This shaft tilts a welding table by hand and must hold it when the crank is let go. Datum: mid-mesh, axis along z.

- It drives a sector whose axis crosses at right angles, 86 mm away: 72 teeth to the full circle, module 2, 25 mm wide, right-hand helix of 4.09°, tip radius 74. The sector carries up to 107 N m, either way, and meets a fixed stop at each end of its 90° tilt.
- Bronze bushes of 18 mm bore: one from z −28 to −50, and a rear pair between flange faces at +28 and +82. Only the rear pair may take thrust.
- A crank 110 mm long and 9.5 mm thick, with a 12 mm square hole, has its near face at z 150. A loose sleeve fills the space from there to the rear flange. An end washer and M6 screw retain the crank.
- Users may put 150 N on the crank.

Greased, but open to dust. 400 a year.

The centres fix the pitch diameter: 2 × 86 − 144 = 28 mm. A single start then has a lead of 6.28 mm and an angle of 4.1°, below the friction angle of greased steel, so the load cannot turn it back.

C45 is turned, the thread is chased and its flanks are induction hardened, because a helical sector touches over a small area. Full thread runs to ±17 mm, where the sector's tip circle leaves the pitch line, then fades into a 22.5 mm neck just under the root.

The journals are 17.95 mm. The rear shoulder stands 0.15 mm off its flange and the front one 1.15 mm, so thrust always goes to the rear bushes: 107 / 0.072 = 1.49 kN from the table's load. Wound against a stop, 150 N on the crank gives far more: with friction of 0.1 in the thread and none at the flange, 16.5 / (0.014 × tan(4.1° + 6.1°)) = 6.5 kN. Toward the crank that puts about 57 N/mm² on the bush's flange, which bronze bears at rest. The other way it pulls on the M6 screw, whose proof load is 11.6 kN in class 8.8.

The journal ends at z 150 as the crank's seat. The 11.95 mm square stops 0.3 mm inside the crank's far face, so the washer pinches the crank. 16.5 N m twists the square, with its screw hole, to about 50 N/mm².

CAD program (build123d, mm):

```python
"""Worm."""

from functools import cache
from math import pi, radians, tan
from build123d import *

Z = Vector(0, 0, 1)
PITCH = {3: 0.5, 4: 0.7, 5: 0.8, 6: 1.0, 8: 1.25, 12: 1.75}
RUN = 0.05
SLAB = 9.53
FLOAT = 1
MODULE = 2
WORM_D = 28
BACKLASH = 0.16
WORM_LEAD = pi * MODULE
WORM_HALF = 19
WORM_JOURNAL = 18
BUSH_LIP = 2
BLOCK_Y = 30
BLOCK_T = 20
THRUST_PLAY = 0.15
CRANK_Y = 150
CRANK_ANGLE = -30
CRANK_SQUARE = 12


def at(origin, up=Z, across=None):
    """A place whose z points along up."""
    return Plane(origin, x_dir=across, z_dir=up).location


def outline(points, plane=Plane.XY, corner=fillet):
    """A polygon; a third number rounds (or chamfers) that corner."""
    with BuildSketch() as sketch:
        with BuildLine():
            Polyline(*[p[:2] for p in points], close=True)
        make_face()
        for p in points:
            if len(p) > 2:
                corner(sketch.vertices().sort_by_distance((p[0], p[1], 0))[0], p[2])
    face = sketch.sketch.face()
    return plane * (face if face.normal_at().Z > 0 else -face)


def half(points):
    """The half section (radius, height, chamfer) of a round piece."""
    return outline(points, Plane.XZ, chamfer)


def rod(start, way, d, length, mode=Mode.ADD):
    with Locations(at(start, way)):
        Cylinder(d / 2, length, align=(Align.CENTER, Align.CENTER, Align.MIN), mode=mode)


def hole(mouth, way, d, depth):
    rod(mouth, way, d, depth, Mode.SUBTRACT)


def blind_thread(mouth, way, d, depth):
    hole(mouth, way, d, depth)
    hole(mouth, way, round(d - PITCH[d] + 0.01, 1), depth + 2 * PITCH[d])


WORM_TIP, WORM_ROOT = WORM_D / 2 + MODULE, WORM_D / 2 - 1.25 * MODULE


def worm_gap(r):
    """Half the width of the worm's groove at a radius."""
    return (WORM_LEAD / 2 + BACKLASH) / 2 + (r - WORM_D / 2) * tan(radians(20))


@cache
def worm_blank():
    r, neck, shoulder, nose = (WORM_JOURNAL - RUN) / 2, WORM_ROOT - 0.25, BLOCK_Y - BUSH_LIP - THRUST_PLAY, BLOCK_Y + BLOCK_T
    tail, end = WORM_JOURNAL / 2 - 1, CRANK_Y + SLAB - 0.3
    with BuildPart() as blank:
        revolve(half([(0, -nose), (r, -nose, 1), (r, FLOAT - shoulder), (neck, FLOAT - shoulder), (neck, -WORM_HALF - 5), (WORM_TIP, -WORM_HALF + 2), (WORM_TIP, WORM_HALF - 2),
                      (neck, WORM_HALF + 5), (neck, shoulder), (r, shoulder), (r, CRANK_Y, 0.5), (tail, CRANK_Y), (tail, end, 0.5), (0, end)]), Axis.Z)
    return blank.part


@cache
def make_worm():
    out, end = WORM_TIP + 0.5, CRANK_Y + SLAB - 0.3
    groove = outline([(WORM_ROOT, -worm_gap(WORM_ROOT)), (out, -worm_gap(out)), (out, worm_gap(out)), (WORM_ROOT, worm_gap(WORM_ROOT))], Plane.XZ)
    one_turn = Solid.sweep(groove, Wire([Edge.make_helix(WORM_LEAD, WORM_LEAD, WORM_D / 2)]), is_frenet=True)
    with BuildPart() as worm:
        add(worm_blank(), rotation=(0, 0, 90))
        for k in range(-4, 4):
            add(Pos(0, 0, k * WORM_LEAD) * one_turn, mode=Mode.SUBTRACT)
        with BuildSketch(Plane.XY.offset(CRANK_Y)):
            Circle(WORM_JOURNAL)
            Rectangle(CRANK_SQUARE - RUN, CRANK_SQUARE - RUN, rotation=CRANK_ANGLE, mode=Mode.SUBTRACT)
        extrude(amount=SLAB, mode=Mode.SUBTRACT)
        blind_thread((0, 0, end), -Z, 6, 13)
        with Locations((0, 0, -BLOCK_Y - BLOCK_T + 1)):
            Cone(2, 0, 2, mode=Mode.SUBTRACT)  # centre hole
    return worm.part


result = make_worm()
```
